Two sealed batteries power a crane-hung lifter that gets turned every way up, and each needs holding down. A battery measures 151 x 65 x 94 mm, weighs 2.1 kg and stands on a sheet-metal floor. Its two terminals are on top near one end, 7 mm wide and centred 22 mm each side of the middle.

Datum is the battery's centre on the floor. The floor has a 5.5 mm hole 95 mm to each end, reached from underneath only. Foam, 5 mm thick and squeezed to 3.5 mm, goes between the battery and your part on top, at the ends and at the sides. The lid's underside is 103 mm above the floor. A tube stands 40.5 mm to one side, and there is 108 mm free toward each end.

Allow for knocks of 5 g, about 100 N in any direction. The fleet's workshop swaps batteries. We need 300 a year.

The battery can fall in any direction, so a plain band over the top is not enough. I cut a cross from 2 mm DC01 sheet and fold it: two legs go down over the ends to the floor, and two short tabs grip the sides.

The strap is 25 mm wide, so it passes between the terminals with 6 mm to spare on each side. Its inside is 3.5 mm larger than the battery on top and all round, so the foam is squeezed and takes up the battery's tolerance. The top comes to 99.5 mm, 3.5 mm under the lid. The side tabs reach 24 mm down and stand 38 mm from the middle, clear of the tube.

Each leg ends in a 24 mm foot with a hole for an M5 clinch nut over the floor's hole. Two screws from below then free the battery, and nobody has to hold a nut inside. Laser and brake need no tooling at this number. Zinc plating keeps rust off.

The model, in FreeCAD:

```python
"""Battery strap."""

import math

import FreeCAD as App
import Part
from FreeCAD import Vector

CLINCH_HOLE = 6.4  # M5 self-clinching nut
SHEET, SHEET_BEND = 2, 2
BATTERY_L = 151
BATTERY_W = 65
BATTERY_H = 94
STRAP_W, STRAP_FOOT, STRAP_TAB, STRAP_SCREW = 25, 24, 24, 95
FOAM_SQUEEZED = 3.5


def rounded_face(corners):
    """Face in XY from (point, radius) corners; a radius of 0 leaves the corner sharp."""
    bends = []
    for k, (p, radius) in enumerate(corners):
        if radius == 0:
            bends.append((p, None, p))
            continue
        before = (corners[k - 1][0] - p).normalize()
        after = (corners[(k + 1) % len(corners)][0] - p).normalize()
        half = before.getAngle(after) / 2
        setback = radius / math.tan(half)
        middle = p + (before + after).normalize() * (radius / math.sin(half) - radius)
        bends.append((p + before * setback, middle, p + after * setback))
    edges = []
    for k, (start, middle, end) in enumerate(bends):
        edges.append(Part.LineSegment(bends[k - 1][2], start).toShape())
        if middle is not None:
            edges.append(Part.Arc(start, middle, end).toShape())
    return Part.Face(Part.Wire(edges))


def bent_strip(path, t, r):
    """Section of a bent sheet: it lies t thick to the left of the path, with the inside radius r at each corner."""
    points = [Vector(x, y, 0) for x, y in path]
    ways = [(b - a).normalize() for a, b in zip(points, points[1:])]
    left = [Vector(-w.y, w.x, 0) for w in ways]
    shifts = [left[0], *((a + b) * (1 / (1 + a.dot(b))) for a, b in zip(left, left[1:])), left[-1]]
    far = [p + s * t for p, s in zip(points, shifts)]
    near_radii, far_radii = [0], [0]
    for k in range(1, len(points) - 1):
        turns_left = ways[k - 1].cross(ways[k]).z > 0
        near_radii.append(r + t if turns_left else r)
        far_radii.append(r if turns_left else r + t)
    near_radii.append(0)
    far_radii.append(0)
    return rounded_face(list(zip(points, near_radii)) + list(zip(far, far_radii))[::-1])


def bore(d, x, y, z0, z1):
    return Part.makeCylinder(d / 2, z1 - z0, Vector(x, y, z0))


leg, side, top = BATTERY_L / 2 + FOAM_SQUEEZED, BATTERY_W / 2 + FOAM_SQUEEZED, BATTERY_H + FOAM_SQUEEZED
end = leg + SHEET + STRAP_FOOT

# section in YZ, extruded along +X
long_strip = bent_strip(
    [(-end, 0), (-leg, 0), (-leg, top), (leg, top), (leg, 0), (end, 0)], SHEET, SHEET_BEND
).extrude(Vector(0, 0, STRAP_W))
long_place = App.Placement(Vector(-STRAP_W / 2, 0, 0), App.Rotation(Vector(1, 1, 1), 120))
long_strip = long_strip.transformed(long_place.toMatrix())

# section in XZ, extruded along -Y
cross_strip = bent_strip(
    [(-side, top - STRAP_TAB), (-side, top), (side, top), (side, top - STRAP_TAB)], SHEET, SHEET_BEND
).extrude(Vector(0, 0, STRAP_W))
cross_place = App.Placement(Vector(0, STRAP_W / 2, 0), App.Rotation(Vector(1, 0, 0), 90))
cross_strip = cross_strip.transformed(cross_place.toMatrix())

strap = long_strip.fuse(cross_strip).removeSplitter()
for y in (STRAP_SCREW, -STRAP_SCREW):
    strap = strap.cut(bore(CLINCH_HOLE, 0, y, 0, SHEET))

result = strap
Part.show(result)
```
